Please design the contact that takes current from one end of an AA cell to a circuit board without a wire. Take the cell's centre as datum: y along the cell toward this end, z up.

The cell's end lies at y = 24.75 to 25.25, depending on its make, and may be the plus end, whose nub is about 5 mm across. Cells are pushed in from below. Above the cell is a plastic deck with its top at z = 9.1 and a window 6.3 mm wide from y = 24.4 to 27.75. A case is screwed down on the deck and can hold the part there. Its floor is open below the board from y = 8.9 to 20.4, and at least 1.65 mm to either side of the cell's axis. The board's underside is at z = 11.9, with the pad near y = 10.6. The next contact's centre is 14.8 mm to the side.

It must press on the shortest cell with 2 N and on the board with about 1.5 N. Current is 0.35 A running and 1.5 A at start. 300,000 a year, for indoor toys.

One stamped and bent strip can be both springs, so there is no joint in the current's path. Phosphor bronze springs and conducts well, and nickel plating keeps the touching faces clean.

The strip is 0.3 mm thick. An 8.4 mm wide flange lies in the deck, trapped under the case. From it a 6 mm leaf hangs through the window, leaning 13.3° toward the cell while it is free, and touches at z = −1.8, within the plus nub. Below that, a foot bent away by 48° guides the cell in.

With about 10.5 mm of free length the leaf's rate is 3 × 110,000 × 0.0135/10.5³ = 3.8 N/mm. The longest cell adds 0.5 mm, so 2 N becomes 4 N. The stress is then 4 × 10.5/0.09 = 470 MPa, which asks for hard temper.

A 3 mm tongue runs the other way and rises to the board, with its end turned down so that it slides on the pad.

The model shows both springs free. Made to the shape in which they stand against a 50.3 mm cell and the board, they would have no preload: the leaf would miss the shortest cell by 0.4 mm, and the tongue would touch the board with no force. So the free leaf leans 13.3°, which brings its touching face to y = 24.22, or 2/3.8 = 0.53 mm past the shortest cell's end. The tongue's rate is 3 × 110,000 × 0.00675/10³ = 2.2 N/mm, so its free crown stands 1.5/2.2 = 0.7 mm above the board's underside, at z = 12.6. The free leaf reaches 0.2 mm past the window's edge, so the part is held that much further out until the leaf is through.

The model, in OpenSCAD:

```openscad
/* Cell contact, drawn in its free shape. The cell and the board bend its two springs back. */

$fn = 96;
eps = 0.01;

CELL_SHORT = 49.5;
LEAF_PRELOAD = 0.53;  // the free leaf reaches so far past the shortest cell's end
DECK = 9.1;

// cell contacts
STRIP = 0.3;
STRIP_R = 0.6;
LEAF_WIDE = 6;
LEAF_LEAN = 13.3;
LEAF_KNEE = -1.8;
FOOT_BEND = 48;
LEAF_FOOT = 3.2;
FLANGE_FROM = 21.2;
FLANGE_TO = 23.8;
FLANGE_HALF = 4.2;

// the sprung tip of the tongue, which bears on the board
TIP_WIDE = 3;
TIP_FROM = 20.6;
TIP_AT = 10.6;
TIP_BEND = 45;
TIP_FOOT = 1;
BOARD_UP = 11.9;
TIP_PRELOAD = 0.7;  // the free tongue's crown stands so far above the board's underside

offset = 2 * STRIP_R + STRIP;  // between the centres of a strip's two bends, across its middle straight

function polar(centre, radius, angle) = centre + radius * [cos(angle), sin(angle)];

function arc(centre, radius, start, end) =
    let (steps = ceil(abs(end - start) * $fn / 360))
    [for (i = [0:steps]) polar(centre, radius, start + (end - start) * i / steps)];

// One face of a strip in the side view (y, z), with radius r round the first centre and q round the second.
function strip_face(start, bend, knee, angles, foot, r, q) =
    let (first = angles[0], middle = angles[1], last = angles[2],
         heel = polar(knee, q, last + 180))
    concat(
        [[start, polar(bend, r, first)[1]]],
        arc(bend, r, first, middle),
        arc(knee, q, middle + 180, last + 180),
        [polar(heel, foot, last - 90)]
    );

function reversed(points) = [for (i = [len(points) - 1:-1:0]) points[i]];

// A strip that starts level at that y, turns clockwise round one centre and back round another.
// angles: of its three straights, from the first centre.
module bent_strip(wide, start, bend, knee, angles, foot) {
    rotate([90, 0, 90])
        linear_extrude(wide, center = true)
            polygon(concat(
                strip_face(start, bend, knee, angles, foot, STRIP_R, STRIP_R + STRIP),
                reversed(strip_face(start, bend, knee, angles, foot, STRIP_R + STRIP, STRIP_R))
            ));
}

module flange() {
    translate([-FLANGE_HALF, FLANGE_FROM, DECK - STRIP])
        cube([2 * FLANGE_HALF, FLANGE_TO - FLANGE_FROM, STRIP]);
}

module leaf() {
    knee = [CELL_SHORT / 2 - LEAF_PRELOAD + STRIP + STRIP_R, LEAF_KNEE];
    top = DECK - STRIP - STRIP_R;
    long = (top - LEAF_KNEE - offset * sin(LEAF_LEAN)) / cos(LEAF_LEAN);
    bend = [knee[0] + long * sin(LEAF_LEAN) - offset * cos(LEAF_LEAN), top];
    bent_strip(LEAF_WIDE, FLANGE_TO - eps, bend, knee,
               [90, -LEAF_LEAN, FOOT_BEND - LEAF_LEAN], LEAF_FOOT);
}

module tip() {
    root = [TIP_FROM, DECK + STRIP_R];
    knee = [TIP_AT, BOARD_UP + TIP_PRELOAD - STRIP - STRIP_R];
    long = sqrt(pow(norm(knee - root), 2) - pow(offset, 2));
    // the angle at which the tongue rises
    rise = atan2(knee[1] - root[1], root[0] - knee[0]) + atan2(offset, long);
    bent_strip(TIP_WIDE, FLANGE_FROM + eps, root, knee,
               [-90, -90 - rise, TIP_BEND - 90 - rise], TIP_FOOT);
}

union() {
    flange();
    leaf();
    tip();
}
```
